The coldest point of the pump, about 15 K, is the closed bottom of a steel helium cylinder. We need the piece that closes it and carries the cold panels. Its underside is the datum.

The cylinder is 26.92 mm outside and 24 mm bore, with its lower end 7 mm up; its thick end is 22 mm long. The joint is permanent. At 28 bar helium pushes down with 1.6 kN (2.8 MPa x 573 mm²).

Panels hang below, over 0.2 mm indium foil: two 0.6 mm copper sheets with four 3.4 mm holes on 36.5 mm, at 45° to the axes. Other panels pass up around the piece, and their opening is 46 mm.

A thermometer bulb, 5 mm in diameter and 25 mm long, stands upright from the datum, 18.25 mm from the axis at 270°. It must read this piece's temperature.

Up to 5 W flows through, in high vacuum. We build 400 pumps a year, with one in each.

The main task is heat flow at 15 K, so the material is OFHC copper, turned in one piece with its cup.

The disc is 44 mm across, which leaves 1 mm a side inside the panels' 46 mm opening and gives the indium a broad flat face. At 7 mm thick it offers M3 screws about two diameters of thread, and the holes run through so that no gas is trapped. As the helium's floor it sees about 1.24 x 2.8 x (13.5/7)² = 13 MPa. Copper is soft after brazing, so a pressure test must confirm this.

The cylinder is furnace-brazed into a cup 20 mm deep with 2 mm walls. The braze carries 1,600 / (π x 27 x 20) = 0.9 MPa.

The bulb stands in a 5.1 mm hole through the disc, midway between two screws and just outside the cup. The narrow gap is filled with indium, so the bulb follows the copper's temperature.

The model, in FreeCAD:

```python
"""Second station."""

import FreeCAD as App
import Part
from FreeCAD import Vector
from math import cos, radians, sin

SLIP = 0.1
EDGE = 0.5
M3 = (3, 0.5)
END2_D = 27
STATION2_D, STATION2_T, STATION2_CUP, STATION2_PCD, CUP_DEPTH = 44, 7, 31, 36.5, 20
BULB_D = 5


def polar(r, angle):
    return r * cos(radians(angle)), r * sin(radians(angle))


def circle_of(pcd, count, start=0):
    return [polar(pcd / 2, start + 360 * k / count) for k in range(count)]


STATION2_XY = circle_of(STATION2_PCD, 4, 45)
BULB_XY = (0, -STATION2_PCD / 2)


def rod(d, z0, z1, xy=(0, 0)):
    return Part.makeCylinder(d / 2, z1 - z0, Vector(xy[0], xy[1], z0))


def holes(part, places, d, z0, z1):
    return part.cut([rod(d, z0, z1, xy) for xy in places])


def bevel(part, size, *rims):
    """Chamfers the round edges at (diameter, z) on the axis."""
    circles = [e for e in part.Edges if isinstance(e.Curve, Part.Circle)]
    return part.makeChamfer(size, [
        e for e in circles
        if any(abs(2 * e.Curve.Radius - d) + (e.Curve.Center - Vector(0, 0, z)).Length < 1e-3 for d, z in rims)
    ])


top = STATION2_T + CUP_DEPTH
p = rod(STATION2_D, 0, STATION2_T).fuse(rod(STATION2_CUP, 0, top)).removeSplitter()
p = p.cut(rod(END2_D, STATION2_T, top))
p = bevel(p, EDGE, (STATION2_D, 0), (STATION2_CUP, top))
p = holes(p, STATION2_XY, M3[0], 0, STATION2_T)
p = holes(p, [BULB_XY], BULB_D + SLIP, 0, STATION2_T)

result = p
Part.show(result)
```
